When a helicopter's engine stops, its rotor must run on. A one-way roller clutch in the main gear does this, and it needs a surface to run on that turns with the mast.

Heights are from the top of the lower mast bearing, whose inner ring carries the part.

- Mast: 11.98 mm across.
- Tail-drive gear, from 1 to 16 mm: bore 16.03 mm, cross hole 4 mm at 5.5 mm. It must turn with the mast.
- Thrust washer, from 16 to 17 mm, bore 16.2 mm.
- Roller clutch, from 17 to 43 mm: for a 16 mm shaft, 22 mm outside. It must not climb more than about 0.5 mm.
- Above 40 mm there is room 33 mm across.
- Torque: 13.5 N m peak. With the engine stopped, the part overruns at 1,375 rpm.
- The rollers wedge directly on this part.

Yearly need: 30.

Rollers that wedge on a surface dent anything soft, so this is bearing steel, 100Cr6, hardened to 60 HRC. It is turned and cross-reamed first, because a hard sleeve can't be reamed, and ground inside and out afterwards.

The 16 mm outside serves clutch, washer and tail gear alike. With a 12 mm bore on the mast, the wall is 2 mm. A head of 21 mm starts at 43.5 mm and stops the clutch from climbing, with 0.5 mm of play. The head is 2.5 mm thick, and the corner under it has a 0.5 mm fillet, so that it doesn't crack in the quench.

A 4 mm cross hole at 5.5 mm lines up with the tail gear's. One pin then joins gear, sleeve and mast, well below the rollers' track. At 13.5 N m each wall takes 13.5 / 0.014 = 964 N on 8 mm², or 120 MPa.

CAD program (FreeCAD, mm):

```python
"""Freewheel sleeve. The hard raceway of the one-way clutch."""

import FreeCAD as App
import Part
from FreeCAD import Vector

EDGE_BREAK = 0.3
MAST_D = 12
FREEWHEEL, FREEWHEEL_PIN = (16, 22, 26), 5.5  # HFL1626: bore, outside, width
FREEWHEEL_SLEEVE, SLEEVE_FILLET = ([(FREEWHEEL[0], 43.5), (21, 2.5)], [(MAST_D, 46)]), 0.5


def cross_hole(piece, z, d):
    return piece.cut(Part.makeCylinder(d / 2, 80, Vector(-40, 0, z), Vector(1, 0, 0)))


def contour(steps, inward):
    """(radius, z) along one side of a turned piece, with both ends chamfered."""
    points, z = [], 0
    for d, length in steps:
        points += [(d / 2, z), (d / 2, z + length)]
        z += length
    first, last = points[0][0], points[-1][0]
    start = [(first - inward * EDGE_BREAK, 0), (first, EDGE_BREAK)]
    end = [(last, z - EDGE_BREAK), (last - inward * EDGE_BREAK, z)]
    return start + points[1:-1] + end


def turned(profile):
    """Revolves a turned piece about Z."""
    outside, bore = profile
    corners = [Vector(r, 0, z) for r, z in contour(outside, 1) + contour(bore, -1)[::-1]]
    face = Part.Face(Part.makePolygon(corners + corners[:1]))
    return face.revolve(Vector(0, 0, 0), Vector(0, 0, 1), 360)


sleeve = turned(FREEWHEEL_SLEEVE)
race_d, race_length = FREEWHEEL_SLEEVE[0][0]
race_end = [
    e for e in sleeve.Edges
    if isinstance(e.Curve, Part.Circle)
    and abs(e.Curve.Radius - race_d / 2) < 1e-4
    and abs(e.Curve.Center.z - race_length) < 1e-4
]
sleeve = sleeve.makeFillet(SLEEVE_FILLET, race_end)
sleeve = cross_hole(sleeve, FREEWHEEL_PIN, 4)

result = sleeve
Part.show(result)
```
